A stepper motor of 0.7 kg and 1.2 N·m stands above a bearing block, with a shaft coupling between them. Four of these pieces set the distance: the motor's flange must sit 50 mm above the block, square to it. Each stands on the motor's 47.14 mm bolt square, with an M5 screw running down through it that clamps with up to 4 kN. The block's edge lies 5.4 mm from the screw's axis at the nearest point. The place is dry and indoors. With four to a machine, 800 are needed a year.

Clamping is the real load here. The motor's torque, spread over four pieces at 33 mm radius, is only 9 N on each. I take 9.5 mm aluminium bar as drawn, so that the outside needs no turning and the foot still stands wholly on the block. A 5.5 mm bore clears the M5 screw and leaves 35 mm² at the chamfered ends; 4 kN then gives 115 MPa, well under what 6061-T6 yields at.

Length matters more than diameter, since unequal pieces would tilt the motor against its coupling. Both ends are faced to 50 mm and chamfered 0.3 mm outside, so no burr there holds them off their seats. Drilling and facing raise a burr at the bore's mouths too, which would do the same harm, so these are broken 0.2 mm. The bore is drilled from both ends, which keeps a long hole from wandering.

The model, in build123d:

```python
"""Motor spacer."""

import math
from build123d import *

ON, UNDER = (Align.CENTER, Align.CENTER, Align.MIN), (Align.CENTER, Align.CENTER, Align.MAX)
CLEARANCE = {2.5: 2.9, 3: 3.4, 4: 4.5, 5: 5.5, 6: 6.6, 8: 9}
POINT = math.tan(math.radians(20))  # height of a 140 degree drill point, for each mm of radius
LEAD_IN = 0.5  # chamfer at the mouth of every reamed or bored hole


def mouths(holes, down=0):
    """A place in each hole, with z pointing out of it."""
    return [Location(Plane(Vector(spot) + Vector(holes.into) * down, z_dir=-Vector(holes.into))) for spot in holes.spots]


def drill(*groups):
    """Cuts these holes in the part that is being built."""
    for holes in groups:
        with Locations(*mouths(holes)):
            Cylinder(holes.d / 2, holes.depth, align=UNDER, mode=Mode.SUBTRACT)
            if holes.sink[1]:
                Cylinder(holes.sink[0] / 2, holes.sink[1], align=UNDER, mode=Mode.SUBTRACT)
            if holes.cone:
                Cone(holes.d / 2, holes.cone / 2, (holes.cone - holes.d) / 2, align=UNDER, mode=Mode.SUBTRACT)
            if holes.kind in ("reamed", "bored"):
                Cone(holes.d / 2, holes.d / 2 + LEAD_IN, LEAD_IN, align=UNDER, mode=Mode.SUBTRACT)
        if holes.blind and holes.kind not in ("bored", "flat"):
            radius = holes.pilot / 2
            with Locations(*mouths(holes, holes.depth + holes.run_on)):
                Cone(0, radius, radius * POINT, align=UNDER, mode=Mode.SUBTRACT)
                if holes.run_on:
                    Cylinder(radius, holes.run_on, align=ON, mode=Mode.SUBTRACT)


def outline(corners):
    """The face within these corners."""
    if sum(a[0] * b[1] - a[1] * b[0] for a, b in zip(corners, corners[1:] + corners[:1])) < 0:
        corners = corners[::-1]
    with BuildSketch() as shape:
        Polygon(*[corner[:2] for corner in corners], align=None)
        for u, v, *radius in corners:
            if any(radius):
                fillet(shape.vertices().sort_by_distance((u, v, 0))[0], radius[0])
    return shape.sketch


def lathe_section(outside, inside=None):
    """Half the section of a turned piece, from its outside and its bore as (radius, z), both rising."""
    inside = inside or [(0, outside[0][1]), (0, outside[-1][1])]
    return Plane.XZ * outline(outside + inside[::-1])


MOTOR_SPACER_H = 50
MOTOR_SPACER = [(4.45, 0), (4.75, 0.3), (4.75, MOTOR_SPACER_H - 0.3), (4.45, MOTOR_SPACER_H)]


def turned(outside, inside=None, holes=()):
    with BuildPart() as piece:
        revolve(lathe_section(outside, inside), Axis.Z)
        drill(*holes)
    return piece.part


outside = MOTOR_SPACER
bore = CLEARANCE[5]
mouth_break = 0.2  # keeps a burr at the bore's mouths off the seats

result = turned(outside, [(bore / 2 + mouth_break, 0), (bore / 2, mouth_break),
                          (bore / 2, MOTOR_SPACER_H - mouth_break), (bore / 2 + mouth_break, MOTOR_SPACER_H)])
```
